Job: carry a plastic belt wheel on a driven shaft, under sea water.

All distances run inward from the wheel's outer face. The shaft is Ø35 and ends 0.5 in. Its key is 10 × 8 × 70, standing 3 proud, between 18 and 88. An M12 bolt in the shaft's end holds a Ø44 washer over your outer face. A fixed bush flange stands at 110, and the hub must not rub hard on it. The acetal wheel is 100 wide, bored Ø60, with a recess Ø111 × 10 in its outer face and four M8 threads on an 86 mm circle. Peak torque is 165 N·m, in both directions. We use 80 a year.

A key straight in the acetal would bear on it with 165 / 0.0175 = 9.4 kN. Over 60 × 3 mm that is 52 MPa, and under reversing load the plastic would creep. So the key works in metal, and the wheel is held over a wide circle instead.

The hub is 316, turned and bored from bar. Its Ø110 × 10 flange fills the wheel's recess flush. Four 9 mm holes take the M8 screws, each carrying about 165 / (4 × 0.043) = 960 N.

The Ø59.9 barrel runs through the wheel and on to 109.5, which leaves 0.5 to the bush flange and stops the axle from moving inward. The washer on the shaft's end keeps the hub from working off. The keyway is broached right through, with 9 mm of wall left over it.

The part in CadQuery (millimetres):

```python
"""Wheel hub. z = 0 is its outer face, flush with the wheel's."""

import cadquery as cq

SHAFT_D = 35
SIDE_GAP = 120
WHEEL_W = 100
HUB_D, HUB_FLANGE_D, HUB_FLANGE_T, HUB_BOLT_R = 60, 110, 10, 43
KEYS = {25: (8, 7, 4), 30: (8, 7, 4), 35: (10, 8, 5)}  # shaft: width, height, depth in the shaft


def keyway_reach(d):
    return d / 2 + KEYS[d][1] - KEYS[d][2] + 0.3


def keyway(d, length):
    """A DIN 6885 keyway on the +x side of a bore along z."""
    return (
        cq.Workplane("XY", origin=(0, 0, -length))
        .box(keyway_reach(d), KEYS[d][0], length, centered=(False, True, False))
    )


HUB_L = (SIDE_GAP + WHEEL_W) / 2 - 0.5

flange = (
    cq.Workplane("XY")
    .circle(HUB_FLANGE_D / 2)
    .extrude(-HUB_FLANGE_T)
    .faces("<Z").edges().chamfer(0.5)
    .faces(">Z").edges().chamfer(1)
)
barrel = cq.Workplane("XY").circle(HUB_D / 2 - 0.05).extrude(-HUB_L)

part = (
    flange.union(barrel)
    .faces(">Z").workplane(origin=(0, 0, 0))
    .hole(SHAFT_D + 0.04)
    .faces("<Z").edges().chamfer(1)
    .faces(">Z").edges(cq.selectors.RadiusNthSelector(0)).chamfer(0.5)
    .cut(keyway(SHAFT_D, HUB_L))
    .faces(">Z").workplane(origin=(0, 0, 0))
    .polarArray(HUB_BOLT_R, 45, 360, 4)
    .hole(9)
)

result = part
```
